I'm after the impeller for a pool robot's filter pump. It should lift about 15 m³/h straight up a round throat at a few hundredths of a bar.

The motor turns at 2,800 rpm, clockwise seen from above, with 0.3 N m rated and 0.6 N m peak. Its shaft is 8 mm across with a flat 3 mm from the axis, and has an M4 thread in its end. Take the start of the flat as datum: the shaft ends 14 mm above it. The throat is 76 mm across and has fixed vanes from 21 mm up; below the datum there are 20 mm of free space. Leaves, hair and sand that slip past the filter will come through. Dealers take the impeller off to clear it, with a screwdriver. Yearly need is 20,000.

High flow at almost no pressure calls for an axial impeller. At 74 mm across it leaves 1 mm to the throat all round.

It has three blades. At the tip each rises nearly 13 mm over a 44 mm chord, and toward the hub they stand steeper, as the speed falls there. One turn advances the water by about 57 mm on average, so at 2,800 rpm the ideal flow is about 36 m³/h, 2.4 times the target, which leaves room for slip and back pressure. Seen from above the blades don't overlap. Debris finds gaps, and two mould halves that part along the blade edges are enough for them. The hub suits them too. Under the blades the lower half forms its outside, so there it narrows downward, by 0.5°; above them it narrows upward. If it narrowed upward all the way, the lower half would catch by 0.16 mm under the high end of each blade. Between the blades the two tapers meet in a step of at most 0.3 mm, which slants from each blade's high end down to the next one's low end.

The blades are about 2.8 mm thick in the middle and thin toward both edges. The hub is 25 mm across and 17 mm high. A groove from below hollows it, so its walls stay near 2.2 mm and don't sink. The socket has the shaft's flat, and an M4 screw through the 3 mm top holds it. Glass-filled PP is stiff and takes up hardly any water.

The model, in CadQuery:

```python
"""Impeller."""

import math
import cadquery as cq

CLEAR = {2.9: 3.3, 3.5: 3.9, 4.2: 4.6, 3: 3.4, 4: 4.5}
SHAFT_D = 8
SHAFT_FLAT = 3
PUMP_SHAFT_END = 168
THROAT_D = 76
IMPELLER_Z = 154


def slope(length, draft):
    return abs(length) * math.tan(math.radians(draft))


def turned(profile):
    """A profile (radius, height) revolved about the z axis."""
    return cq.Workplane("XZ").polyline(profile).close().revolve(360, (0, 0, 0), (0, 1, 0))


def around(body, count):
    return [body.rotate((0, 0, 0), (0, 0, 1), 360 * k / count) for k in range(count)]


def d_shaft(start, end, grow, draft):
    """The socket for an 8 mm shaft's end with its flat on +x; it narrows toward the end."""
    wide = grow + slope(end - start, draft)
    shaft = turned([(0, start), (SHAFT_D / 2 + wide, start), (SHAFT_D / 2 + grow, end), (0, end)])
    flat = (
        cq.Workplane("XZ")
        .polyline([(SHAFT_FLAT + wide, start), (9, start), (9, end), (SHAFT_FLAT + grow, end)])
        .close()
        .extrude(9, both=True)
    )
    return shaft.cut(flat)


BLADES, BLADE_Z, BLADE_T = 3, 8.5, 2.4
BLADE_SECTIONS = [(8, 9, 5.8), (22, 18, 6.4), (39, 26, 6)]  # distance from the axis, half the chord across, half the rise
# Where the lower mould half forms the hub's outside: up to the inside of a blade, and from its high end down to the next one's low end
LOWER_HALF = [(-9.5, -1), (12.2, -1), (12.2, 3), (11.6, 3), (9.3, 14), (-9.5, 2.7)]

seat = PUMP_SHAFT_END - IMPELLER_Z
sections = [
    cq.Wire.makePolygon(
        [
            cq.Vector(r, -c, BLADE_Z - h - 0.5),
            cq.Vector(r, 0, BLADE_Z - BLADE_T / 2),
            cq.Vector(r, c, BLADE_Z + h - 0.5),
            cq.Vector(r, c, BLADE_Z + h + 0.7),
            cq.Vector(r, 0, BLADE_Z + BLADE_T / 2 + 0.4),
            cq.Vector(r, -c, BLADE_Z - h + 0.7),
        ],
        close=True,
    )
    for r, c, h in BLADE_SECTIONS
]
blade = cq.Workplane(obj=cq.Solid.makeLoft(sections))

impeller = turned([(0, 0), (12.6, 0), (12.4, seat + 3), (0, seat + 3)]).faces(">Z").edges().fillet(3)
lower_half = cq.Workplane("YZ", origin=(3, 0, 0)).polyline(LOWER_HALF).close().extrude(10)
for tool in around(lower_half, BLADES):
    impeller = impeller.cut(tool)

# under the blades the hub narrows downward
impeller = impeller.union(turned([(0, 0), (24.75 / 2 - slope(14.2, 0.5), 0), (24.75 / 2, 14.2), (0, 14.2)]))
for body in around(blade, BLADES):
    impeller = impeller.union(body)
impeller = impeller.intersect(cq.Workplane("XY", origin=(0, 0, -5)).circle(THROAT_D / 2 - 1).extrude(30))

groove = turned([(6.2, -1), (10.3, -1), (10, seat), (6.5, seat)]).faces(">Z").edges().fillet(1)
screw_hole = cq.Workplane("XY", origin=(0, 0, seat - 1)).circle(CLEAR[4] / 2).extrude(5)
impeller = impeller.cut(groove).cut(d_shaft(-1, seat, 0.01, 0.55)).cut(screw_hole)

result = impeller
```
